Upper body of a 71 g toy quadcopter that looks like a helicopter. Datum: floor, on the side rotors' axis; x runs to the tail, z up.

- Covers a 47 x 25 mm circuit board whose plugs and leads reach z = 47.
- Meets the frame's deck at z = 28 (x = -24 to 21), then its boom, whose rim climbs to z = 37.8 at x = 29, 40.2 at 41, 43.3 at 52 and 44.8 at 62.7.
- Stands in the nose on the frame's two rails, whose tops lie at z = 17.7 and whose outer faces lie at y = ±31.1 at x = -56 and ±31.7 at -39.5.
- Takes 1.7 mm screws from below at (-20.5, ±13.8, 42), (18, ±17.5, 33.5), (40.3, 0, 43.5) and (-79.9, ±21.1, 16.2).
- Surrounds a 55 mm propeller at (-55.5, 0, 27), which must stay open to the air above and below.
- Carries guard bars on 1.4 mm pegs at (-79.9, ±21.1, 22.6) and (-30.2, ±10.3, 49.5).
- Leaves room for three 3 mm lamps that look out at the seam with the deck: one forward at (-23.5, 0, 27.4) and two sideways at (0, ±17.5, 28.4).
- Holds a sensor mast, 11 x 9 mm, with its foot at (-0.4, 0, 51). A screw at x = -3.2 and, behind it, a 5.5 x 3 mm plug pass through below the foot.
- Falls 1 m onto hard floors.
- 100,000 a year; side-moving mould pieces only on small parts.

A large thin shell at this volume is a job for injection moulding, and ABS takes both knocks and cement. Since slides are ruled out at this size, everything opens vertically: vents, louvres and scoops are cut straight up through the skin.

The wall is about 1 mm. The nose becomes a low band round the front propeller, open above and below, and a curved bulkhead closes the body 4.5 mm behind the blade tips. Two ribs on each side stiffen the band.

Screw bosses, 3.5 mm across, grow down from the skin. They are cored right up to it, so that no sink mark shows outside. Two more under the bars' feet take the nose screws.

A fall on the head levers at the mast, so the mast stands 4.4 mm deep in a socket with a 1.3 mm floor, and two cross ribs tie that socket to the flanks. The floor has a hole for the screw and an opening for the plug. Two pegs behind it grip the lead.

The part in CadQuery (millimetres):

```python
"""Fuselage."""

import math
import cadquery as cq

WALL = 1.0
DRAFT = 1.0  # degrees
PLAY = 0.1  # between mouldings that slip together
CEMENT = 0.15  # play of a peg or tenon that is bonded with solvent
TAIL = (94, 0, 50.5)
HEAD_WIRE = 0.5
TAIL_FLANGE = [(-31.15, 6), (-25.2, 23), (-4, 33.2), (25, 34.4), (32, 26.5), (24.4, 17.6)]
FLANK_Z = (29, 37, 45, 52, 59)
FLANK = {
    -52: (37.0, 32.5, 26.0, 17.5, 8.0),
    -41: (33.4, 29.2, 23.3, 15.8, 7.4),
    -30: (28.6, 24.8, 20.0, 14.2, 7.0),
    -19: (22.4, 20.0, 17.0, 13.1, 7.0),
    -8: (18.0, 16.9, 15.1, 12.4, 7.0),
    3: (16.6, 15.6, 14.1, 11.7, 7.0),
    14: (16.0, 15.0, 13.3, 10.9, 7.0),
    25: (14.5, 13.4, 11.9, 9.9, 7.0),
    36: (11.7, 10.9, 9.8, 8.6, 6.8),
    47: (9.0, 8.5, 7.9, 7.2, 6.2),
    58: (7.1, 6.7, 6.3, 5.9, 5.3),
    69: (5.9, 5.6, 5.3, 4.9, 4.5),
}
BAND_PLAN = {14: [(-94.3, 0), (-84, 22.6), (-66.5, 29.9), (-42, 35.5)], 30: [(-90.3, 0), (-79.6, 22.2), (-65, 29.2), (-42, 35)]}  # by height
DECK_TOP = 28  # the seam between frame and fuselage
BOOM_END = TAIL[0] + TAIL_FLANGE[0][0] - 0.15
TOP_LINE = [(-100, 22.3), (-81, 22.6), (-66, 24.2), (-47, 25), (-43, 27), (-40.5, 30.5), (-36.6, 37), (-33.2, 44), (-30.6, 48.6), (-30.2, 50.7), (-25.5, 56.8), (6, 55.7), (21, 51.9), (72, 50.7)]
RIM_LINE = [(-100, 14.6), (-48, 14.3), (-38, 15.2), (-27.6, 17.6), (-24.4, 24), (-23.8, DECK_TOP), (21.5, DECK_TOP), (29, 37.8), (41, 40.2), (52, 43.3), (BOOM_END, 44.8)]
COCKPIT = [(-90.2, 0), (-79.2, 19.8), (-77, 22), (-65, 27.5), (-55.5, 30.1), (-46.8, 31.5), (-43, 30.8), (-39.2, 27), (-35.6, 20.6), (-32.2, 13.6), (-30.6, 8.6)]  # the opening, in plan
ARCH_X = -28.2
TOP_ROUNDS = {3: 8, 4: 8, 5: 20, 10: 1.5}  # corners of the top line that are rounded, and their radii
BULKHEAD_X, BULKHEAD_R = -23.5, 65
BAND_RIBS = (-56, -39.5)
SHOULDER = [(0, 9.6, 55.9), (19.8, 3.5, 52.3), (19.8, 10.3, 50.9)]
ROOF_PANEL, ROOF_PANEL_Z, ROOF_UNDER = (-15, 8, 7.7), 55.4, 54.1  # from, to, half width
FAIRING = [(-0.6, 9), (-0.6, 17.4), (10.2, 20.1), (21.5, 24.4), (29, 17.9), (41, 11.3), (55, 5.9), (55, 3)]
FAIRING_TOPS = [[(0, 16.5, 36.8), (10.2, 20, 39.7), (21, 13, 42.2)], [(10.2, 20, 39.7), (21.2, 24.2, 39.6), (50, 7, 45.6)]]
SCOOP = [(21.4, 13.5), (32.6, 11.2), (32.6, 12.6), (21.4, 18)]
VENT_X, VENT_PITCH, VENT_Y, VENT_SIZE = -5.3, 4, 11.4, (1.7, 2)
GROOVE, GROOVE_DEPTH = [(28.8, 0), (33, 1.9), (61.6, 2.3), (61.6, 0)], 0.9
LOUVRE_X, LOUVRE_PITCH, LOUVRE_GROUP, LOUVRES, LOUVRE_W, LOUVRE_RAKE = 21.4, 2.3, 8.5, 13, 0.9, 18
BAR_TOP = [(-81, 22.6), (-80.4, 27.2), (-77.3, 31.5), (-71.8, 35.7), (-66.2, 39.5), (-62, 42.5), (-29.2, 51.7)]
BAR_FOOT, BAR_HEAD = (-79.9, 21.1, 22.6), (-30.2, 10.3, 49.5)
BAR_PEG_D = 1.4
FOOT_PEG_L = 1.6
NOSE_SEAT = 16.2
APRON_BOTTOM = 20.3
RAIL_OUT = [(-80, 22.7), (-73, 25.8), (-66, 28.3), (-56, 31.1), (-46.5, 33.2), (-41, 32.3), (-35, 29.8), (-27.8, 26)]
RAIL_SIDE = [(-82, 14.7), (-50, 14.7), (-49, 14.2), (-38.5, 14.2), (-29, APRON_BOTTOM), (-27, APRON_BOTTOM), (-27, 26), (-29, 26), (-38, 17.7), (-82, 17.7)]
PILOT_D = 1.35
CLEAR_D = 1.9
BOSS_D = 3.5
SHELL_SCREWS = [(-20.5, 13.8, 42), (-20.5, -13.8, 42), (18, 17.5, 33.5), (18, -17.5, 33.5), (40.3, 0, 43.5)]  # where boss and post meet
HEAD_X = -0.4
MAST_L, MAST_W, MAST_CORNER, MAST_DRAFT = 11, 9, 1.5, 0.6
MAST_FOOT, MAST_FLOOR, MAST_RIBS = 51, 1.3, (-5.3, 3.3)  # the mast stands in a socket under the roof, which two cross ribs tie to the flanks
MAST_SCREW_X, MAST_HOLE = -2.8, (2, 4.6, 6.8)  # the way for the lead's plug: x, length, width
LEAD_CLIP, LEAD_CLIP_D = (11, 46), 1.8  # two pegs under the roof grip the head's lead: x and the height of their tips
ROOF_SPRUE = 5.2  # where the sprue is drilled out of the lead's way
BLUE_Z = 27.4
GREEN_Z = 28.4
LED_NOTCH = 3.2


def both_sides(half):
    """A closed outline from its half on the +y side."""
    return list(half) + [(x, -y) for x, y in reversed(half) if y]


def on_side(points, side):
    return [(p[0], side * p[1], *p[2:]) for p in points]


def inset(points, by):
    """A closed outline moved inward, with mitred corners."""
    turn = math.copysign(1, sum(a[0] * b[1] - b[0] * a[1] for a, b in zip(points, points[1:] + points[:1])))
    moved = []
    for a, b, c in zip(points[-1:] + points[:-1], points, points[1:] + points[:1]):
        m, n = (cq.Vector(p[1] - q[1], q[0] - p[0], 0).normalized() * turn for p, q in ((a, b), (b, c)))
        p = cq.Vector(b[0], b[1], 0) + (m + n) * (by / (1 + m.dot(n)))
        moved.append((p.x, p.y))
    return moved


def height_on(line, x):
    (x0, z0), (x1, z1) = next((pair for pair in zip(line, line[1:]) if x <= pair[1][0]), line[-2:])
    return z0 + (z1 - z0) * (x - x0) / (x1 - x0)


def lean(height, draft=DRAFT):
    return abs(height) * math.tan(math.radians(draft))


def oblong(x0, x1, y0, y1):
    return [(x0, y0), (x1, y0), (x1, y1), (x0, y1)]


def outline(points, rounds=None):
    """A polygon from corners that run clockwise; rounds gives some corners a radius, by their number."""
    face = cq.Sketch().polygon(points[::-1] + points[-1:])
    for k, radius in (rounds or {}).items():
        corner = cq.selectors.NearestToPointSelector((*points[k], 0))
        face = face.reset().vertices(corner).fillet(radius)
    return face.reset()


def drafted(points, z0, z1, draft=DRAFT):
    """An outline drawn from z0 to z1, narrowing by the draft as it goes."""
    ends = [(points, z0), (inset(points, lean(z1 - z0, draft)), z1)]
    rings = [cq.Wire.makePolygon([cq.Vector(x, y, z) for x, y in ring], close=True) for ring, z in ends]
    return cq.Workplane(obj=cq.Solid.makeLoft(rings, True))


def across(points, half=120, rounds=None):
    """An outline in x and z, drawn out to both sides."""
    return cq.Workplane("XZ", origin=(0, half, 0)).placeSketch(outline(points, rounds)).extrude(2 * half)


def pin(x, y, z0, z1, d, draft=0.6):
    """A round boss, peg or core pin of diameter d at z0 that narrows toward z1."""
    height, foot, way = abs(z1 - z0), cq.Vector(x, y, z0), cq.Vector(0, 0, math.copysign(1, z1 - z0))
    if not draft:
        return cq.Workplane(obj=cq.Solid.makeCylinder(d / 2, height, foot, way))
    return cq.Workplane(obj=cq.Solid.makeCone(d / 2, d / 2 - lean(height, draft), height, foot, way))


def peg(x, y, z0, z1, d, draft=0):
    """A peg with a lead-in at its tip, where it is d across."""
    return pin(x, y, z1, z0, d, -draft).faces(">Z" if z1 > z0 else "<Z").edges().chamfer(0.3)


def facet(corners, sunk=0):
    """All that lies over the plane through three corners."""
    a, b, c = (cq.Vector(*p) for p in corners)
    normal = (b - a).cross(c - a).normalized()
    normal = normal * math.copysign(1, normal.z)
    return cq.Workplane(cq.Plane(origin=a - normal * sunk, normal=normal)).rect(400, 400).extrude(200)


def flank_rows(wall):
    """The flank's half widths, a wall's thickness further in."""
    xs, rows = list(FLANK), list(FLANK.values())
    for i, x in enumerate(xs):
        a, b, row = max(i - 1, 0), min(i + 1, len(xs) - 1), []
        for k, y in enumerate(rows[i]):
            c, d = max(k - 1, 0), min(k + 1, len(FLANK_Z) - 1)
            along, up = (rows[b][k] - rows[a][k]) / (xs[b] - xs[a]), (rows[i][d] - rows[i][c]) / (FLANK_Z[d] - FLANK_Z[c])
            row.append(y - wall * math.hypot(1, along, up if k else 0))
        yield x, row


def flanks(wall):
    sections = []
    for x, row in flank_rows(wall):
        flank, foot = list(zip(row, FLANK_Z)), (row[0] + lean(FLANK_Z[0] - 8, 1.5), 8)
        other = [(-y, z) for y, z in reversed(flank)]
        sections.append(
            cq.Workplane("YZ", origin=(x, 0, 0))
            .moveTo(*foot)
            .lineTo(*flank[0])
            .spline(flank[1:], includeCurrent=True)
            .lineTo(*other[0])
            .spline(other[1:], includeCurrent=True)
            .lineTo(-foot[0], foot[1])
            .close()
            .val()
        )
    body = cq.Workplane(obj=cq.Solid.makeLoft(sections))
    return body.union(drafted(oblong(-100, min(FLANK) + 2, -45, 45), 8, 30, 0))


def band(wall):
    """The cockpit band's plan, flared downward, and open to the rear."""
    sections = []
    for z in (6, 60):
        (z0, low), (z1, high) = BAND_PLAN.items()
        half = [tuple(p + (q - p) * (z - z0) / (z1 - z0) for p, q in zip(a, b)) for a, b in zip(low, high)]
        points = inset(both_sides(half + [(80, 50)]), wall)[:5]
        nose, corner, middle, rear, end = points
        _, corner2, middle2, rear2, end2 = on_side(points, -1)
        sections.append(
            cq.Workplane("XY", origin=(0, 0, z))
            .moveTo(*nose)
            .lineTo(*corner)
            .threePointArc(middle, rear)
            .lineTo(*end)
            .lineTo(*end2)
            .lineTo(*rear2)
            .threePointArc(middle2, corner2)
            .close()
            .val()
        )
    return cq.Workplane(obj=cq.Solid.makeLoft(sections, True))


def hull(wall):
    """The fuselage as one solid: its outside with no wall, the room in it with one."""
    top = inset(TOP_LINE + [(TOP_LINE[-1][0], 0), (TOP_LINE[0][0], 0)], 1.1 * wall)
    body = flanks(wall).intersect(band(wall)).intersect(across(top, rounds=None if wall else TOP_ROUNDS))
    for side in (1, -1):
        shoulder = drafted(on_side(oblong(-6, SHOULDER[1][0] + wall, 0.5, 20), side), 45, 62, 0)
        body = body.cut(shoulder.intersect(facet(on_side(SHOULDER, side), wall)))
        fairing = drafted(inset(on_side(FAIRING, side), wall - lean(DECK_TOP - 20)), 20, 50)
        for corners in FAIRING_TOPS:
            fairing = fairing.cut(facet(on_side(corners, side), wall))
        body = body.union(fairing)

    # Sunk roof panel, and the groove down the boom
    x0, x1, half = ROOF_PANEL
    if wall:
        body = body.cut(drafted(oblong(x0 - wall, x1 + 6, -20, 20), ROOF_PANEL_Z + (ROOF_UNDER - ROOF_PANEL_Z) * wall / WALL, 62, -3))
    else:
        body = body.cut(drafted(oblong(x0, x1, -half, half), ROOF_PANEL_Z, 58, -10))
    floor = height_on(TOP_LINE, GROOVE[2][0]) - GROOVE_DEPTH - wall
    groove = both_sides(GROOVE[:-1]) if not wall else both_sides(GROOVE[:2] + [(70, GROOVE[2][1])])
    return body.cut(drafted(inset(groove, 0.5 - 0.75 * wall), floor, 54, -18))


def under_rim():
    """All that lies under the fuselage's rim."""
    return across([(-140, RIM_LINE[0][1]), *RIM_LINE, (170, RIM_LINE[-1][1]), (170, -30), (-140, -30)], 140)


def bulkhead_disc(z0, z1, back, draft):
    """The room in front of the curved wall behind the front rotor."""
    return pin(BULKHEAD_X - BULKHEAD_R, 0, z0, z1, 2 * (BULKHEAD_R + back), draft)


def lamp_notch(z):
    """A notch for a 3 mm lamp that looks along x, open downward."""
    notch = cq.Workplane("YZ", origin=(-2.6, 0, z)).circle(LED_NOTCH / 2).extrude(5.2)
    return notch.union(cq.Workplane("XY").box(5.2, LED_NOTCH, 2).translate((0, 0, z - 1)))


def lamp_notches():
    green = lamp_notch(GREEN_Z).rotate((0, 0, 0), (0, 0, 1), 90)
    return [lamp_notch(BLUE_Z).translate((BULKHEAD_X, 0, 0))] + [green.translate((0, side * 17.5, 0)) for side in (1, -1)]


def mast_plan(grow=0):
    return cq.Sketch().rect(MAST_L + 2 * grow, MAST_W + 2 * grow).vertices().fillet(MAST_CORNER + grow).reset()


def mast_body(z0, z1, grow=0, draft=MAST_DRAFT):
    """The mast's outline between two heights, grown all round; it widens upward from its foot."""
    plans = [mast_plan(grow + (z - MAST_FOOT) * math.tan(math.radians(draft))).moved(cq.Location(cq.Vector(0, 0, z))) for z in (z0, z1)]
    return cq.Workplane("XY").placeSketch(*plans).loft(ruled=True)


def mast_socket(wall=0):
    """The room for the mast in the roof, or what lies within a wall's share of it."""
    return mast_body(MAST_FOOT - wall * MAST_FLOOR, ROOF_PANEL_Z + 0.5, PLAY + wall * WALL).translate((HEAD_X, 0, 0))


def nose_boss(side):
    """Under a bar's foot, and joined to the band's corner."""
    x, y, z = BAR_FOOT
    web = [(x - 1.4, y - 0.8), (x + 1.5, y + 0.6), (x + 1.5, y + 4), (x - 4.5, y + 4), (x - 4.5, y - 0.8)]
    return pin(x, side * y, NOSE_SEAT, z, BOSS_D, -0.6), drafted(on_side(web, side), NOSE_SEAT, z - 0.5, -0.6)


def fuselage_openings():
    """Vents, scoops and louvres, all drawn straight up."""
    vents = (
        cq.Workplane("XY", origin=(VENT_X, 0, 47))
        .rarray(VENT_PITCH, 2 * VENT_Y, 4, 2)
        .slot2D(VENT_SIZE[1], VENT_SIZE[0], 90)
        .extrude(12)
    )
    for k in range(LOUVRES):
        x = LOUVRE_X + LOUVRE_GROUP * (k // 3) + LOUVRE_PITCH * (k % 3)
        y0, y1 = (2.2 if k < 3 else 3), height_on([(s, row[3]) for s, row in FLANK.items()], x + 2) - 1.7
        rake = lean(y1 - y0, LOUVRE_RAKE)
        for side in (1, -1):
            louvre = on_side([(x, y0), (x + LOUVRE_W, y0), (x + LOUVRE_W + rake, y1), (x + rake, y1)], side)
            vents = vents.union(drafted(louvre, 49.2, 53.2, 0))
    for side in (1, -1):
        vents = vents.union(drafted(on_side(SCOOP, side), 39, 45, -DRAFT))
    return vents


def make_fuselage():
    room = hull(WALL)
    shell = hull(0).cut(room)

    # Bulkhead, band ribs and bosses grow from the skin
    inside = (
        bulkhead_disc(DECK_TOP, 60, WALL - 0.1, -0.7)
        .cut(bulkhead_disc(DECK_TOP, 60, 0, 0.7))
        .intersect(drafted(oblong(-31, 0, -80, 80), 20, 70, 0))
    )
    for side in (1, -1):
        for x in BAND_RIBS:
            rib = on_side(oblong(x - 0.65, x + 0.65, height_on(RAIL_OUT, x) - 1.1, 40), side)
            inside = inside.union(drafted(rib, 40, height_on(RAIL_SIDE[:-4:-1], x), 0.6))
        inside = inside.union(nose_boss(side)[1])
        inside = inside.union(pin(BAR_HEAD[0], side * BAR_HEAD[1], BAR_HEAD[2] + 5, BAR_HEAD[2] - 3, 3.4))
    for x, y, z in SHELL_SCREWS:
        inside = inside.union(pin(x, y, z, 58, BOSS_D, -0.6))
    inside = inside.union(mast_socket(1))
    for x in MAST_RIBS:
        inside = inside.union(drafted(oblong(x - 0.45, x + 0.45, -15, 15), MAST_FOOT, 58, -0.6))
    x, z = LEAD_CLIP
    for side in (1, -1):
        inside = inside.union(peg(x, side * (LEAD_CLIP_D + 3 * HEAD_WIRE - 0.1) / 2, 58, z, LEAD_CLIP_D, 0.6))
    shell = shell.union(inside.intersect(hull(WALL / 2)))
    shell = shell.cut(under_rim()).cut(drafted(oblong(BOOM_END, 100, -60, 60), 0, 80, 0))

    # Open cockpit under an arched brow
    other = on_side(COCKPIT, -1)
    shell = shell.cut(
        cq.Workplane("XY", origin=(0, 0, 10))
        .moveTo(*COCKPIT[-1])
        .threePointArc((ARCH_X, 0), other[-1])
        .polyline(other[-2::-1] + COCKPIT[1:-1], includeCurrent=True)
        .close()
        .extrude(50)
    )

    # Seats for the cockpit bars
    for side in (1, -1):
        x, y, z = BAR_FOOT
        shell = (
            shell.union(nose_boss(side)[0])
            .cut(pin(x, side * y, z + 1, z - FOOT_PEG_L - 0.2, BAR_PEG_D + CEMENT, 0))
            .cut(pin(x, side * y, NOSE_SEAT, z, PILOT_D + 0.05))
            .cut(drafted(on_side(oblong(BAR_TOP[0][0] - PLAY, x + 2, y - 2, y + 3), side), z, z + 1, -10))
        )
        x, y, z = BAR_HEAD
        shell = (
            shell.union(pin(x, side * y, z, z - 3, 3.3))
            .cut(pin(x, side * y, z + 1, z - 3.1, BAR_PEG_D + CEMENT, 0))
            .cut(drafted(on_side(oblong(x - 3, BAR_TOP[-1][0] + PLAY, y - 1.4, y + 1.4), side), z, z + 5, -DRAFT))
        )

    shell = shell.cut(fuselage_openings())
    for notch in lamp_notches():
        shell = shell.cut(notch)
    # A boss is cored up to the skin, so that no sink mark shows over it
    for x, y, z in SHELL_SCREWS:
        shell = shell.cut(pin(x, y, z, 58, PILOT_D + 0.05).intersect(room))

    # The mast's socket, with its screw and the lead's way in the floor
    shell = shell.cut(mast_socket())
    z0, z1 = MAST_FOOT - MAST_FLOOR - 0.5, MAST_FOOT + 0.5
    x = HEAD_X + MAST_HOLE[0]
    plug_way = cq.Workplane("XY", origin=(x, 0, z0)).rect(*MAST_HOLE[1:]).extrude(z1 - z0).edges("|Z").fillet(0.5)
    return (
        shell.cut(pin(HEAD_X + MAST_SCREW_X, 0, z0, z1, CLEAR_D, 0))
        .cut(plug_way.union(pin(x, 0, z0, z1, ROOF_SPRUE, 0)))
    )


result = make_fuselage()
```
